Closes either end of a pressure tube with a membrane cartridge in it, and connects the pipe.

From the cap's pipe side inward:
- Pipe fitting: M20 × 1.5 male, 10 mm long, set in sealant, bore 14 mm. At the inlet end a stem turns in that bore: 14 mm outside, 8 mm inside, standing 2.5 mm out of the fitting's inner end.
- At the inlet end only, a perforated disc, 35 mm across and 1 mm thick, spreads the jet. Air must reach holes on a 23 mm circle, each 5 mm wide.
- Flat rubber gasket, 48.2 outside, 36 inside, 2 mm thick, to be squeezed to 1.6. It may not creep outward.
- Tube: 50 mm outside, M50 × 1.5 on its last 15 mm.

Pressure 6 bar, 7.5 at the relief valve. Damp air. One part for both ends, opened for a new cartridge. Forty a year.

Everything here is round and on one axis, so the cap is turned from 6061 bar and anodised against damp air.

It is 54 mm across and 30 long. The M20 × 1.5 port is 10 mm deep. Behind it the bore opens to 30 mm, so air reaches the outer edge of the disc's holes at 23 + 5 = 28 mm. This space is 5 mm deep, which leaves 2.5 mm between the inlet's stem and the disc. A 35.4 mm step, 1 mm deep, takes the disc. At the outlet end it simply stays empty.

The gasket lies in a recess 48.4 wide and 1.5 deep. Squeezed to 1.6, it shows only 0.1 mm above the recess, so it has nowhere to creep.

A relief of 3 mm at the root lets the threading tool run out and leaves 9.5 mm of M50 thread, six turns. The wall is thinnest there, 1.8 mm. At 7.5 bar the cap is pushed off with 0.75 × 1840 = 1380 N, which is 4.7 MPa over that section's 295 mm².

CAD program (build123d, mm):

```python
"""Module cap."""

from build123d import *

TUBE_D = 50
CAP_D, CAP_L, CAP_FLOOR, PORT_D, PORT_L, PLENUM_D = 54, 30, 16, 20, 10, 30
GASKET_SEAT = (48.4, 1.5)
DEFLECTOR_D = 35
DEFLECTOR_T = 1
RELIEF = (17.7, 3)
CUT = Mode.SUBTRACT


def inset(points, w):
    """The corners of a polygon that is moved inward by w."""
    turn = 1 if sum(a[0] * b[1] - b[0] * a[1] for a, b in zip(points, points[1:] + points[:1])) > 0 else -1
    corners = []
    for a, b, c in zip(points[-1:] + points[:-1], points, points[1:] + points[:1]):
        m, n = (Vector(p[1] - q[1], q[0] - p[0]).normalized() * turn for p, q in ((a, b), (b, c)))
        v = Vector(b) + (m + n) * (w / (1 + m.dot(n)))
        corners.append((v.X, v.Y))
    return corners


def outline(rows, w=0):
    """A face through rows (u, v, radius), moved inward by w."""
    corners = inset([r[:2] for r in rows], w) if w else [r[:2] for r in rows]
    face = Face(Wire.make_polygon(corners))
    for corner, row in zip(corners, rows):
        if len(row) > 2 and (row[2] < 0 or row[2] > w):
            face = face.fillet_2d(abs(row[2] - w), [face.vertices().sort_by_distance((*corner, 0))[0]])
    return face if face.normal_at().Z > 0 else -face


def chamfered(rows):
    """The corners (radius, z) of a turned outline given as rows (diameter, z, chamfer)."""
    points, corners = [Vector(r[0] / 2, r[1]) for r in rows], []
    for k, (row, p) in enumerate(zip(rows, points)):
        cut = [p + (points[n % len(rows)] - p).normalized() * row[2] for n in (k - 1, k + 1)] if len(row) > 2 else [p]
        corners += [(q.X, q.Y) for q in cut]
    return corners


def turned(rows, mode=Mode.ADD):
    """Revolves rows (diameter, z, chamfer) about z."""
    revolve(Plane.XZ * outline(chamfered(rows)), Axis.Z, mode=mode)


def groove(inner, outer, low, width):
    revolve(Plane.XZ * outline([(inner / 2, low), (outer / 2, low), (outer / 2, low + width), (inner / 2, low + width)]), Axis.Z, mode=CUT)


RECESS_TOP = CAP_FLOOR + GASKET_SEAT[1]
MODULE_CAP = [(PORT_D, 0, 0.3), (CAP_D, 0, 1), (CAP_D, CAP_L, 0.5), (TUBE_D, CAP_L, 0.3), (TUBE_D, RECESS_TOP), (GASKET_SEAT[0], RECESS_TOP), (GASKET_SEAT[0], CAP_FLOOR),
              (DEFLECTOR_D + 0.4, CAP_FLOOR), (DEFLECTOR_D + 0.4, CAP_FLOOR - DEFLECTOR_T), (PLENUM_D, CAP_FLOOR - DEFLECTOR_T), (PLENUM_D, PORT_L), (PORT_D, PORT_L)]
CAP_RELIEF = (TUBE_D - 2, TUBE_D + 0.4, RECESS_TOP, RELIEF[1])

with BuildPart() as cap:
    turned(MODULE_CAP)  # M50 x 1.5, tightened a quarter turn past touching its gasket, and M20 x 1.5
    groove(*CAP_RELIEF)

result = cap.part
```
